Upright along each long face of a 1,500 kg pallet shuttle; it carries four wheels and closes two gear cases. Dry, dusty hall; 400 a year. Millimetres: x from the middle, y above datum, depth from the shuttle's centre line.

- Wheel housings, from outside: pilot 72, four M6 on 84, at x ±288 and ±438, y 102. Up to 5.1 kN upward each, at depth 478.
- Wheels turn from depth 452.
- Gear cases, against depth 438, about x ±363: M6 at y 54, 67, and ±40 aside at y 175; 6 mm dowels ±58 aside, y 163.
- Shaft bearings 32 × 7, inside: x ±363, y 142.
- Bulkheads 15 thick, x ±456.5: 4 kN down at y 160; M10 at y 172.
- Floor top y 45, ends x ±506; its M6 screws come up at x ±115, ±215, ±330 and ±488, depth 443. Shell y 185.
- M4 into the lasers' own threads: (±22, 150), (147, 72), (147, 116). M4 threads: (±17, 115), (±498, 165), (±498, 177), (±90, 112), (110, 67), (110, 87). M3: (±12.5, 168).
- Control leads: x ±95, y 62 to 92. Sensor leads: (70, 152).

Four wheel seats, two shaft seats and two gear cases must keep their distances, so one plate carries them all. It is S355, laser cut, then bored and drilled by milling, and zinc plated.

The gear cases fix the inner face and the wheels turn 14 mm further out. A thickness of 12 mm leaves 2 mm of air. A wheel's 5.1 kN acts 34 mm outside the plate's middle and bends it with 173 N m.

The shaft bearings sit in blind seats, so the plate also closes the gear cases. A 27 mm relief behind each seat frees the inner ring. Each gear case gets one reamed hole and one slot that points at it, which takes up scatter in the dowels' distance.

Each bulkhead rests on the ledge of a pocket 3 mm deep. With 0.5 mm allowed for a chamfer on the bulkhead, 4 kN over 15 × 2.5 mm gives 107 MPa, and the M10 carries no weight. Eight M6 threads in the lower edge take the floor's screws.

The model, in CadQuery:

```python
"""Side plate. x along the shuttle, y up, z outward from the inner face, which lies at depth 438."""

import math
import cadquery as cq

LANE_FACE, AISLE_FACE = 500, 569                # outer faces of this plate's wheels, in depth, and of the wheels at the shuttle's ends, in x
PAIR_X, PAIR_HALF, LANE_Z = 363, 75, 102        # middle of a lane wheel pair, half its pitch, axle height
LANE_XS = [s * PAIR_X + k * PAIR_HALF for s in (-1, 1) for k in (-1, 1)]
SKIN = 2                                        # thickness of the shell's sheet, which lies over the plate's top edge
TOP_Z = 187
SLOT_AT = (147, 94)
PANEL_Z = 77
PLUG_X = 84
FLOOR_Z, FLOOR_T = 37, 8
FLOOR_TOP = FLOOR_Z + FLOOR_T
FRAME_HALF_L, SIDE_OUT, SIDE_T = 506, 450, 12
SIDE_TOP = TOP_Z - SKIN
SIDE_FEET_INSET = 7
PLATE_T = 15                                    # the bulkheads, and the plates outside them that carry the end wheels
SEAT_DEPTH = LANE_FACE - SIDE_OUT               # from a wheel's face to the plate that carries its housing
CARRIER_OUT = AISLE_FACE - SEAT_DEPTH
CARRIER_IN = CARRIER_OUT - PLATE_T
GUIDE_H = 40                                    # size 25 profile rail with its carriage, ISO 12090
BULK_OUT = CARRIER_IN - GUIDE_H
BULK_IN = BULK_OUT - PLATE_T
BULK_MID = BULK_IN + PLATE_T / 2
EAR_Z = 160
EAR_SCREW_Z = 172
EAR_POCKET = (26, 3, 4.5)                       # width, depth, corner radius: the ear bears on this pocket's ledge in the side plate
DOWEL = (6, 20)
DOWEL_SLOT = 2                                  # the straight of the slot for a pair's second dowel
THIN_BEARING = (20, 32, 7, 23.8)
HOUSING_D = 72
HOUSING_PCD = 84
SLIP = 0.04
M7 = 0.01
LEAD_IN = 0.5
MODULE = 2.5
GEAR_TEETH = 40
PINION_TEETH = 28
MESH = MODULE * (GEAR_TEETH + PINION_TEETH) / 2
CROSS_Z = LANE_Z + math.sqrt(MESH ** 2 - PAIR_HALF ** 2)
CASE_SCREWS, CASE_DOWELS = [(0, 54), (0, 67), (-40, 175), (40, 175)], [(-58, 163), (58, 163)]
LASER_PITCH = 44
EYE_Z = 150
PHOTOCELL_PITCH = 25
PHOTOCELL_Z = 174
READER_Z = 115
READER_PITCH = 34
CORNER_SCREWS, STRIP_SCREWS, PLUG_SCREWS = [(498, 165), (498, 177)], [(-90, 112), (90, 112)], [(110, 67), (110, 87)]
PLUG = (16, 35, 48)
SIDE_PORT = (70, 152)
PORT_D = 24
PANEL_WINDOW = (2 * (PLUG_X + PLUG[0]), PLUG[1])
PITCH = {6: 1}
TAP_DRILL = {6: 5}
CLEARANCE = {4: 4.5, 6: 6.6, 10: 11}


def grid(width, height, x=0, y=0):
    """The corners of a rectangle about (x, y); two points if one side is 0."""
    return sorted({(x + i * width / 2, y + j * height / 2) for i in (-1, 1) for j in (-1, 1)})


def polar(r, angle, x=0, y=0):
    return x + r * math.cos(math.radians(angle)), y + r * math.sin(math.radians(angle))


def ring(pcd, count=4, start=45, x=0, y=0):
    return [polar(pcd / 2, start + 360 * k / count, x, y) for k in range(count)]


def both(half):
    """Points and their mirror images, in order round an outline."""
    return [*half, *((-x, y) for x, y in reversed(half))]


def rounded_block(width, height, depth, radius):
    return cq.Workplane("XY").box(width, height, depth, centered=(True, True, False)).edges("|Z").fillet(radius)


SIDE_FEET_XS = (-488, -330, -215, -115, 115, 215, 330, 488)
LASER_SCREWS = [*grid(LASER_PITCH, 0, 0, EYE_Z), *grid(0, LASER_PITCH, *SLOT_AT)]
PHOTOCELL_SCREWS = grid(PHOTOCELL_PITCH, 0, 0, PHOTOCELL_Z - 6)
BRACKET_SCREWS = [*both(CORNER_SCREWS), *STRIP_SCREWS, *PLUG_SCREWS, *grid(READER_PITCH, 0, 0, READER_Z)]
HOUSING_SCREWS = [p for x in LANE_XS for p in ring(HOUSING_PCD, 4, 45, x, LANE_Z)]
GEAR_CASE_SCREWS = [(s * PAIR_X + x, z) for s in (-1, 1) for x, z in CASE_SCREWS]
THIN_RELIEF = (27, 1.5)
SIDE_DOWELS, SIDE_DOWEL_SLOTS = ([(s * PAIR_X + x, z) for s in (-1, 1)] for x, z in CASE_DOWELS)
SIDE_SEATS = both([(PAIR_X, CROSS_Z)])
SEAT_D = THIN_BEARING[1] - M7
SLOT_W = DOWEL[0] + SLIP

# plate with its window and port
plate = (
    cq.Workplane("XY")
    .center(0, (FLOOR_TOP + SIDE_TOP) / 2)
    .rect(2 * FRAME_HALF_L, SIDE_TOP - FLOOR_TOP)
    .extrude(SIDE_T)
    .cut(rounded_block(*PANEL_WINDOW, SIDE_T, 6).translate((0, PANEL_Z, 0)))
)

# pockets for the bulkheads' ears
ear_pocket = rounded_block(EAR_POCKET[0], 2 * (SIDE_TOP - EAR_Z), EAR_POCKET[1], EAR_POCKET[2])
for x, y in both([(BULK_MID, SIDE_TOP)]):
    plate = plate.cut(ear_pocket.translate((x, y, 0)))

# bearing seats, dowel holes and dowel slots, with their lead-ins, from the inner face
plate = (
    plate.copyWorkplane(cq.Workplane("XY"))
    .pushPoints(SIDE_SEATS).circle(THIN_RELIEF[0] / 2).cutBlind(THIN_BEARING[2] + THIN_RELIEF[1])
    .pushPoints(SIDE_SEATS).circle(SEAT_D / 2).cutBlind(THIN_BEARING[2])
    .pushPoints(SIDE_SEATS).circle(SEAT_D / 2 + LEAD_IN).cutBlind(LEAD_IN, taper=45)
    .pushPoints(SIDE_DOWELS).circle(DOWEL[0] / 2).cutBlind(SIDE_T)
    .pushPoints(SIDE_DOWELS).circle(DOWEL[0] / 2 + LEAD_IN).cutBlind(LEAD_IN, taper=45)
    .pushPoints(SIDE_DOWEL_SLOTS).slot2D(DOWEL_SLOT + SLOT_W, SLOT_W).cutBlind(SIDE_T)
    .pushPoints(SIDE_DOWEL_SLOTS)
    .slot2D(DOWEL_SLOT + SLOT_W + 2 * LEAD_IN, SLOT_W + 2 * LEAD_IN)
    .cutBlind(LEAD_IN, taper=45)
)

# through holes from the outer face
plate = (
    plate.copyWorkplane(cq.Workplane("XY", origin=(0, 0, SIDE_T)))
    .pushPoints([SIDE_PORT]).hole(PORT_D)
    .pushPoints([(x, LANE_Z) for x in LANE_XS]).cskHole(HOUSING_D, HOUSING_D + 2 * LEAD_IN, 90)
    .pushPoints(HOUSING_SCREWS).hole(6)
    .pushPoints(GEAR_CASE_SCREWS).hole(CLEARANCE[6])
    .pushPoints(both([(BULK_MID, EAR_SCREW_Z)])).cskHole(CLEARANCE[10], 2.24 * 10, 90)    # ISO 10642
    .pushPoints(LASER_SCREWS).hole(CLEARANCE[4])
    .pushPoints(BRACKET_SCREWS).hole(4)
    .pushPoints(PHOTOCELL_SCREWS).hole(3)
)

# blind tapped holes for the floor's screws, in the bottom edge
tap_depth = 11
drill_r, drill_depth = TAP_DRILL[6] / 2, tap_depth + 3 * PITCH[6]
floor_hole = (
    cq.Workplane("XY")
    .polyline([
        (0, 0), (3, 0), (3, tap_depth), (drill_r, tap_depth),
        (drill_r, drill_depth), (0, drill_depth + 0.3 * TAP_DRILL[6]),
    ])
    .close()
    .revolve(360, (0, 0), (0, 1))
)
for x in SIDE_FEET_XS:
    plate = plate.cut(floor_hole.translate((x, FLOOR_TOP, SIDE_T - SIDE_FEET_INSET)))

result = plate
```
